The front of a robot's right shoulder must look soft and have no edges to catch clothing, yet cover a drive 67 mm across its flange that ends at y -27.5 with a plug out to y -32.7. Coordinates start at the drive's middle, x toward the chest, y backward, z up: the bracket's screw holes are at x 14, z 36 and x 36, z 14, its front face at y -8; the chest's round seam lies at x 49.4, with a radius of 38.5 mm about an axis at z 28, on which the shoulder turns. Below and outside, the upper arm's sleeve swings round the drive's axis at radius 46.2 mm, a rear cover meets this one at y 1, a trim ring of 50 mm outside and 37 inside sits at the front, and the yearly need is 150.

I treat the cover as one cushion, since separate barrel and neck shapes would leave a crease between arm and chest. Such a surface at 150 a year suits sintered PA12, painted, about 2 mm thick.

From a flat of 26.5 mm radius at y -41, which seats the trim ring in a 0.8 mm groove, the surface swells to the outline. Below and outside, that outline keeps within 45 mm of the drive's axis, so the arm's sleeve passes with about 1 mm to spare. Toward the chest it rises to surround the pitch axis, and it is cut off 2 mm before the chest's seam.

A 2 mm long lip at the back edge laps into the rear cover. Two bosses, 5.8 mm across, reach from the front wall to the bracket at y -8. Each has a 2.3 mm pilot hole, 8.2 mm deep, for a 2.9 mm thread-forming screw driven from behind.

CAD program (build123d, mm):

```python
"""Right shoulder cover front."""

import math
from dataclasses import dataclass
from functools import cache
from build123d import *

SHOULDER_OUT, SHOULDER_DROP = 49, 28  # from the middle of the seam between chest and shoulder to the roll axis: outward, down
WALL = 2  # covers
SPLIT = 1  # front and back halves meet just behind the widest line
DRAFT, SKIN_DRAFT = (math.tan(math.radians(a)) for a in (0.6, 1))  # of bosses and flat walls; of moulded skins
RUN = 1
SHOULDER_CAP = [(-68, 26, 2.6), (-61, -3, 2.8), (-48, -9, 3), (-39.5, -16, 3.6), (-33.5, -29.5, 4.5), (-19, -40.7, 5.5), (0, -45, 5.5), (20, -40.3, 5.5), (34.5, -28.5, 4.5), (39.8, -10, 3.6), (39.3, 12, 3.2),
                (34, 29.5, 3), (22, 39.3, 2.7), (7, 44.4, 2.4), (-10, 52, 2.2), (-30, 60.5, 2.1), (-50, 66.5, 2.1), (-64, 56, 2.3)]
SHOULDER_FLAT, SHOULDER_FRONT, SHOULDER_BACK, SHOULDER_RIM = 26.5, -41, 26.5, -47.4  # radius of the flat that seats the trim ring, and its y; where the cap is cut off at the back and at the chest
SHOULDER_RING = (50, 37)
X, Y, Z = Vector(1, 0, 0), Vector(0, 1, 0), Vector(0, 0, 1)
FAR = 1500


def inset(points, by):
    """An anticlockwise chain of points (u, v), each moved to its left."""
    ahead = [Vector(*points[min(k + 1, len(points) - 1)]) - Vector(*points[max(k - 1, 0)]) for k in range(len(points))]
    return [(u - by * a.Y / a.length, v + by * a.X / a.length) for (u, v), a in zip(points, ahead)]


def rod(start, end, d):
    start, end = Vector(start), Vector(end)
    return Solid.make_cylinder(d / 2, (end - start).length, Plane(start, z_dir=end - start))


def post(start, along, d, length=130):
    """A boss, or the pin of a hole, that widens by the draft."""
    return Solid.make_cone(d / 2, d / 2 + length * DRAFT, length, Plane(start, z_dir=along))


def block(x0, x1, y0, y1, z0, z1):
    return Solid.make_box(abs(x1 - x0), abs(y1 - y0), abs(z1 - z0), Plane((min(x0, x1), min(y0, y1), min(z0, z1))))


def outline(points):
    """A flat face through points (u, v) or (u, v, corner radius)."""
    with BuildSketch() as sketch:
        Polygon(*[p[:2] for p in points], align=None)
        for p in points:
            if len(p) > 2 and p[2]:
                fillet(sketch.vertices().sort_by_distance((p[0], p[1], 0))[0], p[2])
    face = sketch.sketch.face()
    return face if face.normal_at().Z > 0 else -face


def turned(points, axis=Z, centre=(0, 0, 0)):
    """A round solid from its half section (radius, place along the axis[, corner radius])."""
    solid = Solid.revolve(Plane.XZ * outline(points), 360, Axis.Z)
    return solid.moved(Plane(centre, z_dir=axis).location)


@cache
def shoulder_skin(wall=0.0):
    depth, flat, sections = -SHOULDER_FRONT - wall, SHOULDER_FLAT - wall / 4, []
    rim = inset([p[:2] for p in (SHOULDER_CAP[-1], *SHOULDER_CAP, SHOULDER_CAP[0])], wall)[1:-1]
    for share in (-1, -0.99, -0.965, -0.92, -0.85, -0.75, -0.62, -0.46, -0.26, -0.04, 0.2, 0.44, 0.62, 0.75):
        swell = [(1 - (0.998 * abs(share)) ** n) ** (1 / n) - (1 - 0.998 ** n) ** (1 / n) * share ** 8 for _, _, n in SHOULDER_CAP]
        points = [Vector(x, 0, z).normalized() * (flat + (math.hypot(x, z) - flat) * f) + Y * share * depth for (x, z), f in zip(rim, swell)]
        sections.append(Wire([Edge.make_spline(points, periodic=True, parameters=list(range(len(points) + 1)))]))
    return Solid.make_loft(sections) & block(SHOULDER_RIM - wall / 2, 80, -80, SHOULDER_BACK - wall, -80, 80)


TAPPING_HEAD = {2.2: (4.2, 1.8), 2.9: (5.5, 2.4)}


def facing(at, z_dir, x_dir=None):
    return Plane(at, z_dir=z_dir).location if x_dir is None else Plane(at, x_dir=x_dir, z_dir=z_dir).location


def tube(outer, inner, z0, z1):
    return turned([(inner / 2, z0), (outer / 2, z0), (outer / 2, z1), (inner / 2, z1)])


BOARD_T = 1.6
CAP_DEPTH = 4.8


@dataclass(frozen=True)
class Drive:
    """One size of joint drive. Its origin is the middle of the output face, Z points out, and places along it are depths below that face."""
    name: str
    can: float
    flange: float
    flange_t: float
    ring_w: float  # of the link's ring behind the flange, which lies round the drive's middle
    screw: float
    mount_angles: tuple
    out_circle: float
    out_angles: tuple
    pilot: tuple  # diameter, height
    dowel: tuple  # through the output flange, from the carrier into the link: diameter, length, height over the face
    dowel_angles: tuple
    dogs: int  # on the back of the reducer's ring; they key it to the housing
    cap_screws: int
    nut_t: float
    bearing: tuple  # crossed rollers: bore, outside, width
    gears: float  # length of the reducer
    plate: float  # where the carrier's plate ends
    motor: tuple  # outside, stack, end winding, stator bore, rotor bore
    ball: tuple  # rotor bearings: bore, outside, width
    tube: tuple  # cable tube: outside, wall
    leads: tuple  # the block in which the bus leads leave the board: radius of its middle, radial length, width, height
    screws: tuple  # lengths: flange, cap
    ratio: float
    rating: tuple  # N m rated and peak, degrees a second

    bearing_end = property(lambda s: s.nut_t + s.bearing[2])
    out_t = property(lambda s: s.nut_t + round(0.4 * s.bearing[2]))
    gear_end = property(lambda s: s.bearing_end + s.gears)
    rib = property(lambda s: s.gear_end + 2)
    stator = property(lambda s: s.rib + 1.5 + s.motor[2])
    motor_end = property(lambda s: s.stator + s.motor[1] + s.motor[2])
    rotor = property(lambda s: (s.stator - s.motor[2] + 3, s.motor_end - 3))
    hub_end = property(lambda s: s.motor_end - 1.6)
    ball_end = property(lambda s: s.hub_end - 3 - s.ball[2] / 2)
    board = property(lambda s: s.motor_end + 1.1)
    length = property(lambda s: round(s.board + BOARD_T + CAP_DEPTH, 1))
    seat = property(lambda s: (s.length - s.ring_w) / 2)
    mount_r = property(lambda s: (s.can + s.flange) / 4 + (0.25 if s.screw > 3 else 0))
    nut_thread = property(lambda s: s.bearing[1] + 1)
    seal = property(lambda s: (s.bearing[0] + s.bearing[2] / 2 + 1, s.bearing[1] - s.bearing[2] / 2 - 1.5))
    cap_d = property(lambda s: min(s.motor[0] + 2, s.can - 2.4))  # the board lies on the ledge between this and the stator's bore
    foot_r = property(lambda s: s.out_circle / 2 + 1.75 * s.screw)
    dog_angles = property(lambda s: range(0, 360, 360 // s.dogs))
    gap_r = property(lambda s: min(s.bearing[1], s.motor[0]) / 2 - 0.05)  # the gaps for the dogs stop short of both seats
    cap_angles = property(lambda s: range(180 // s.cap_screws, 360, 360 // s.cap_screws))


SMALL = Drive("Small", 55, 67, 3, 16, 3, (45, 135, 225, 315), 31, (60, 90, 120, 240, 270, 300), (12, 2), (3, 12, 3), (0,), 8, 3, 3.5, (40, 51, 5), 13.5, 10.5,
              (50, 14, 4, 35, 26), (10, 19, 5), (6.35, 0.5), (16.5, 8, 12, 5), (10, 5), 32, (12, 35, 700))


@dataclass(frozen=True)
class Bracket:
    """A foot on one drive's output, and a ring square to it that holds the next drive. The origin is the ring's middle, its axis Y; the foot looks toward -X."""
    lower: Drive
    upper: Drive
    out: float
    rise: float
    foot_t: float
    corners: tuple  # of the plate
    cover_screws: tuple
    window: tuple  # behind the pilot, by which the lead's plug comes out: length, height

    below = property(lambda b: facing((-b.out, 0, b.rise), X, Z))


SHOULDER_BRACKET = Bracket(SMALL, SMALL, SHOULDER_OUT, SHOULDER_DROP, 6, ((-43, 50, 1), (-43, 5, 1)), ((-14, 36), (-36, 14)), (14, 11))
TAPPING_LENGTHS = (9.5, 13, 16, 19, 22, 25, 32, 38, 45, 50)


@dataclass(frozen=True)
class Tie:
    """A thread-forming screw from behind: through the back half and the link, into a boss of the front half."""
    x: float
    z: float
    front: float
    back: float
    d: float = 2.9
    spare: float = 1.5  # the pilot hole's depth beyond the tip

    bite = property(lambda t: round(2.3 * t.d, 1))
    length = property(lambda t: next(n for n in TAPPING_LENGTHS if n >= t.back - t.front + t.bite + 2))
    head = property(lambda t: facing((t.x, t.front - t.bite + t.length, t.z), Y))
    head_d = property(lambda t: TAPPING_HEAD[t.d][0])
    screw = property(lambda t: f"TAPPING {t.d}x{t.length}")

    def tower(self):
        return post((self.x, self.back, self.z), Y, self.head_d + 2.5)

    def well(self):
        seat, shank, head = self.head.position.Y, self.d / 2 + 0.2, self.head_d / 2 + 0.25
        return turned([(0, self.back), (shank, self.back), (shank, seat), (head, seat), (head + 120 * DRAFT, seat + 120), (0, seat + 120)], Y, (self.x, 0, self.z))

    def pilot(self):
        return rod((self.x, self.front, self.z), (self.x, self.front - self.bite - self.spare, self.z), round(0.78 * self.d, 1))

    def bosses(self):
        return [post((self.x, self.front, self.z), -Y, 2 * self.d), self.tower()]

    def holes(self):
        return [self.pilot(), self.well()]


def ties(spots, front, back, d=2.9):
    return [Tie(x, z, front, back, d) for x, z in spots]


def shell(skin, fixings, cuts=(), pads=()):
    """A body less its room, with the bosses of its screws standing in the room."""
    with BuildPart() as room:
        add(skin(WALL))
        add([*(boss for fixing in fixings for boss in fixing.bosses()), *pads], mode=Mode.SUBTRACT)
    with BuildPart() as part:
        add(skin())
        add(room.part, mode=Mode.SUBTRACT)
        for cut in cuts:
            add(cut, mode=Mode.SUBTRACT)
        add([hole for fixing in fixings for hole in fixing.holes()], mode=Mode.SUBTRACT)
    return part.part


def part_of(whole, *boxes, side=1):
    """What lies of a shell within the boxes; side -1 gives its mirror image."""
    with BuildPart() as part:
        add(whole)
        for box in boxes:
            add(box, mode=Mode.INTERSECT)
        if side < 0:
            mirror(about=Plane.YZ, mode=Mode.REPLACE)
    return part.part


def front_of(y=SPLIT):
    return block(-FAR, FAR, -FAR, y, -FAR, FAR)


def back_of(y=SPLIT):
    return block(-FAR, FAR, y, FAR, -FAR, FAR)


LIP, LIP_PLAY = 2, 0.2  # where two halves lap
FORE = -1


def lapped(skin, end, carrier=FORE, y=SPLIT):
    """What belongs to the half at one end. The carrier's rim has a lip, which lies in a rebate of the other's and keeps the seam flush."""
    box, play = front_of(y) if end == FORE else back_of(y), LIP_PLAY * (end != carrier)
    lip = skin((WALL + LIP_PLAY) / 2 - play) & block(-FAR, FAR, y + carrier, y - carrier * (LIP + play), -FAR, FAR)
    return box + lip if end == carrier else box - lip


RING_SEAT = 0.8


def ring_groove(ring, front):
    return tube(ring[0] + 0.3, ring[1] - 0.3, front - 1, front + RING_SEAT).moved(facing((0, 0, 0), Y))


SHOULDER_TIES = ties(SHOULDER_BRACKET.cover_screws, -SMALL.ring_w / 2, SMALL.ring_w / 2)


@cache
def shoulder_shell():
    return shell(shoulder_skin, SHOULDER_TIES, [rod((0, 0, 0), (0, 60, 0), SMALL.can + 2 * RUN), ring_groove(SHOULDER_RING, SHOULDER_FRONT)])


result = part_of(shoulder_shell(), lapped(shoulder_skin, FORE), side=-1)
```
